This plate stirs twelve small culture vessels at once. It moves in a circle of 1.5 mm radius at up to 2,000 rpm without turning, and carries twelve pins that crank the impellers.

Origin: middle of the pin pattern; +x points away from the drive.
- Pins: 2 mm shanks, at x = ±22.5 and y = ±9.5, ±28.5, ±47.5, pointing down.
- Drive: a flat plate under ours that ends at x = -60.5, with two upright 6 mm studs at x = -68.5, y = ±25, and hand knobs of 14 mm on top.
- Between the pin rows stand twelve vessel caps, rims 13 mm across. Measured from the centre of the circle, they are at x = ±11.5 and the pins' y values. Our plate is lifted over them by hand.
- Two fixed knobs, 14 mm across, stand on the same centre's y axis at ±71.

Keep it light. Wiped with alcohol; 200 a year.

The plate reaches from the drive studs round a block of caps, so it becomes a T with a window: a 72 mm wide stem and a frame 62 x 120 mm.

The window is 39.6 x 112 mm. The caps' rims reach x = 18 and the orbit adds 1.5, which leaves 0.3 mm. At the ends y = 60 plus the orbit makes 61.5, and the fixed knobs begin at 64. The frame's long sides are 11.2 mm wide and carry the pins; the ends are only 4 mm.

Aluminium 4 mm thick keeps it near 70 g, so at 2,000 rpm it pulls with 0.07 x 0.0015 x 209² = 4.6 N. Radii of 15 mm join frame and stem, where the overhanging frame bends the plate.

All holes go through and are milled from one side with the outline, so pins and studs share a set-up. The pin holes are 2.02 mm, for bonding; the stud holes are 6.1 mm, to drop on by hand. Anodising protects it from wiping.

The part in CadQuery (millimetres):

```python
"""Stirrer plate.

The brief's origin, the middle of the pin pattern, lies here at x = 262, y = 0; the plate's underside is at z = 215."""

import cadquery as cq

ROWS_X = 260.5
VESSEL_OFF = 19.5
VESSEL_PITCH = 19
SHAFT_OFF = 3
CRANK = 1.5

STUD_HOLE = 6.1
STUD_X, STUD_PITCH = 192 + CRANK, 50
STIRRER_PIN_D = 2
LEAD_IN = 0.6

x0, x1 = 183 + CRANK, ROWS_X + 31 + CRANK
y1 = 60
z0, thickness = 215, 4

middle, stem = ROWS_X + CRANK, 36
neck = 2 * middle - x1

half = [(x0, stem), (neck, stem), (neck, y1), (x1, y1)]
plate = (
    cq.Workplane("XY", origin=(0, 0, z0))
    .polyline(half + [(x, -y) for x, y in half[::-1]])
    .close()
    .extrude(thickness)
)
plate = plate.edges("|Z").edges("not (<X or <Y or >Y)").fillet(15)
plate = plate.edges("|Z").edges("<X").fillet(5)
plate = plate.edges("|Z").edges("<Y or >Y").fillet(6)

# window for the caps
window = (
    cq.Workplane("XY", origin=(middle, 0, z0))
    .rect(39.6, 112)
    .extrude(thickness)
    .edges("|Z")
    .fillet(3.5)
)
plate = plate.cut(window)

# stirrer pins, with their lead-in on the underside
pin_hole = STIRRER_PIN_D + 0.02
plate = (
    plate.faces("<Z")
    .workplane(origin=(middle, 0, z0))
    .rarray(2 * (VESSEL_OFF + SHAFT_OFF), VESSEL_PITCH, 2, 6)
    .cskHole(pin_hole, pin_hole + LEAD_IN, 90)
)

# studs
plate = (
    plate.faces("<Z")
    .workplane(origin=(STUD_X, 0, z0))
    .pushPoints([(0, -STUD_PITCH / 2), (0, STUD_PITCH / 2)])
    .cskHole(STUD_HOLE, STUD_HOLE + LEAD_IN, 90)
)

result = plate
```
